This is the body of a 32 mm bore air cylinder for 10 bar in dusty halls, 3,000 a year. Measured from each end face, an inserted cover has a 33.4 mm rim that must stop at 1.5 mm, an O-ring at 1.8 to 3.3 mm sealing on 33 mm, and a pilot ending at 10.5 mm; a 1.5 mm square lock wire at 7.5 mm, 33 mm in mean diameter, enters through the G1/8 air port and carries 3.5 kN. The piston, 20.5 mm long, travels 80 mm between stops 13.5 mm from the front face and 10.5 mm from the rear, and its seals (32.7 mm free) enter from the front. Outside, it needs M5 through bolts with flush heads or M6 screws on a 32.5 mm square, and magnetic switches on all four sides in T-slots (mouth 5.4, inside 6.8, depth 5.3, lips 1.5 mm). Neighbouring cylinders stand at 55 mm pitch.

Seven T-slots along the whole body call for an extrusion; 6063-T6 extrudes cleanly, lets the magnet's field through and takes anodising. Slot floors 19.7 mm from the axis leave 4 mm of wall and make the section 50 mm square. The stops and piston add up to 124.5 mm of length.

Lathe work forms the ends: a 30° cone stops the cover's rim, and a 33 mm seat runs to 13.5 mm. The ports, centred 8.5 mm from each end, reach 13.4 mm, so they open past the cover and also over the wire's groove. The piston's free lips clear the seat by only 0.15 mm a side, and nothing centres the piston there, so it goes in through a thin sleeve that lines the seat and covers port and groove. A 30° step leads the lips into the bore. The ports sit 5 mm off the middle to leave 3.3 mm of metal beside the one slot on that face. Corner holes are 5.1 mm through, threaded M6 to 17 mm, with 8.8 x 5 mm counterbores that leave 2.1 mm to the seat (16.5 / 2.1 = 8 MPa).

The part in build123d (millimetres):

```python
"""Barrel. Front face at z = 0, ports on +Y."""

from math import radians, tan
from build123d import *

BORE = 32
STROKE = 80
EDGE_BREAK = 0.2
LEAD_ANGLE = 30  # lead-ins that a seal passes
BARREL_WIDTH = 50
BARREL_LENGTH = 44.5 + STROKE
CORNER_RADIUS = 9
PROFILE_RADIUS = 0.4
SLOT_OFFSET = 6.6  # T-slots for 6 mm cylinder switches
SLOT_WIDTH = 6.8
SLOT_MOUTH = 5.4
SLOT_DEPTH = 5.3
SLOT_LIP = 1.5
LIP_RADIUS = 0.25
FLUTE_WIDTH = 3.2  # the groove between two slots
FLUTE_DEPTH = 3.7
FLUTE_RADIUS = 1.2
HOLE_PITCH = 32.5
HOLE_CORE = 5.1  # drilled
HOLE_THREAD = 6
HOLE_THREAD_DEPTH = 17
COUNTERBORE_D = 8.8
COUNTERBORE_DEPTH = 5
PORT_THREAD = 9.728
PORT_FROM_END = 8.5
PORT_OFFSET = -5
PORT_DEPTH = 12  # below the spot face; clears the seat's curve
PORT_MOUTH = 10.3
SPOT_FACE_D = 18.5
SPOT_FACE_DEPTH = 0.2
MOUTH_D = 35.6
MOUTH_DEPTH = 1.2
SEAT_LEAD_D = 33.7  # the cone that leads the O-ring in and stops the cover's rim
SEAT_D = 33  # wider than the piston's free lips
SEAT_DEPTH = 13.5  # past the port, to the conical step that leads the lips into the bore
RING_WIRE = 1.5
RING_AT = 7.5
RING_PLAY = 0.1
HALF_WIDTH = BARREL_WIDTH / 2
LEAD_SLOPE = tan(radians(LEAD_ANGLE))
STEP_LENGTH = (SEAT_D - BORE) / 2 / LEAD_SLOPE
PORT_FACE = HALF_WIDTH - SPOT_FACE_DEPTH
PORTS_AT = (PORT_FROM_END, BARREL_LENGTH - PORT_FROM_END)
SEAT_AT = MOUTH_DEPTH + (SEAT_LEAD_D - SEAT_D) / 2 / LEAD_SLOPE
RING_GROOVE_WIDTH = RING_WIRE + RING_PLAY
RING_GROOVE_D = SEAT_D + RING_WIRE + 2 * RING_PLAY
ON_FLOOR = (Align.CENTER, Align.CENTER, Align.MIN)


def turned(points, mode=Mode.ADD):
    """Revolves the outline of (diameter, z) points about Z, in the part being built."""
    with BuildSketch(Plane.XZ) as outline:
        Polygon([(d / 2, z) for d, z in points], align=None)
    return revolve(outline.sketch, Axis.Z, mode=mode)


def groove(inner_d, outer_d, at, width):
    """Cuts a square groove about Z, in the part being built."""
    turned([(inner_d, at), (outer_d, at), (outer_d, at + width), (inner_d, at + width)], Mode.SUBTRACT)


def rim(part, d, z):
    """The circular edges of that diameter at that height."""
    circles = part.edges().filter_by(GeomType.CIRCLE)
    return [e for e in circles if abs(2 * e.radius - d) < 1e-3 and abs(e.arc_center.Z - z) < 1e-3]


def barrel_profile():
    """The outside of the extrusion: ports on +Y, a pair of slots on each other face."""
    slot_floor = HALF_WIDTH - SLOT_DEPTH
    with BuildSketch() as slot:
        with Locations((0, slot_floor)):
            Rectangle(SLOT_WIDTH, SLOT_DEPTH - SLOT_LIP, align=(Align.CENTER, Align.MIN))
            fillet(slot.vertices(), PROFILE_RADIUS)
            Rectangle(SLOT_MOUTH, 2 * SLOT_DEPTH, align=(Align.CENTER, Align.MIN))
        fillet([v for v in slot.vertices() if abs(v.Y - HALF_WIDTH + SLOT_LIP) + abs(abs(v.X) - SLOT_MOUTH / 2) < 1e-6], LIP_RADIUS)
    with BuildSketch() as channels:
        with Locations((-SLOT_OFFSET, 0), (SLOT_OFFSET, 0)):
            add(slot.sketch)
        with Locations((0, HALF_WIDTH)):
            RectangleRounded(FLUTE_WIDTH, 2 * FLUTE_DEPTH, FLUTE_RADIUS)
    with BuildSketch() as profile:
        RectangleRounded(BARREL_WIDTH, BARREL_WIDTH, CORNER_RADIUS)
        with PolarLocations(0, 3, start_angle=90, angular_range=270):
            add(channels.sketch, mode=Mode.SUBTRACT)
        with Locations((SLOT_OFFSET, 0)):
            add(slot.sketch, mode=Mode.SUBTRACT)
        mouths = [v for v in profile.vertices() if max(abs(v.X), abs(v.Y)) > HALF_WIDTH - 1e-6 and min(abs(v.X), abs(v.Y)) < SLOT_OFFSET + SLOT_WIDTH / 2]
        fillet(mouths, PROFILE_RADIUS)
    return profile.sketch


seat = [(0, 0), (MOUTH_D + 2 * EDGE_BREAK, 0), (MOUTH_D, EDGE_BREAK), (MOUTH_D, MOUTH_DEPTH), (SEAT_LEAD_D, MOUTH_DEPTH),
        (SEAT_D, SEAT_AT), (SEAT_D, SEAT_DEPTH), (BORE, SEAT_DEPTH + STEP_LENGTH), (0, SEAT_DEPTH + STEP_LENGTH)]
ends = (Plane.XY.reverse(), Plane.XY.offset(BARREL_LENGTH))
with BuildPart() as barrel:
    extrude(barrel_profile(), BARREL_LENGTH, dir=(0, 0, 1))
    Cylinder(BORE / 2, BARREL_LENGTH, align=ON_FLOOR, mode=Mode.SUBTRACT)
    turned(seat, Mode.SUBTRACT)
    turned([(d, BARREL_LENGTH - depth) for d, depth in seat], Mode.SUBTRACT)
    for ring_at in (RING_AT, BARREL_LENGTH - RING_AT):
        groove(BORE, RING_GROOVE_D, ring_at - RING_GROOVE_WIDTH / 2, RING_GROOVE_WIDTH)
    with GridLocations(HOLE_PITCH, HOLE_PITCH, 2, 2):
        Cylinder(HOLE_CORE / 2, BARREL_LENGTH, align=ON_FLOOR, mode=Mode.SUBTRACT)
    with Locations(*ends), GridLocations(HOLE_PITCH, HOLE_PITCH, 2, 2):
        CounterBoreHole(HOLE_THREAD / 2, COUNTERBORE_D / 2, COUNTERBORE_DEPTH, HOLE_THREAD_DEPTH)
    chamfer(rim(barrel, COUNTERBORE_D, 0) + rim(barrel, COUNTERBORE_D, BARREL_LENGTH), EDGE_BREAK)
    with Locations(*(Plane((PORT_OFFSET, PORT_FACE, at), z_dir=(0, 1, 0)) for at in PORTS_AT)):
        Cylinder(SPOT_FACE_D / 2, SPOT_FACE_DEPTH, align=ON_FLOOR, mode=Mode.SUBTRACT)
        CounterSinkHole(PORT_THREAD / 2, PORT_MOUTH / 2, PORT_DEPTH, 90)

result = barrel.part
```
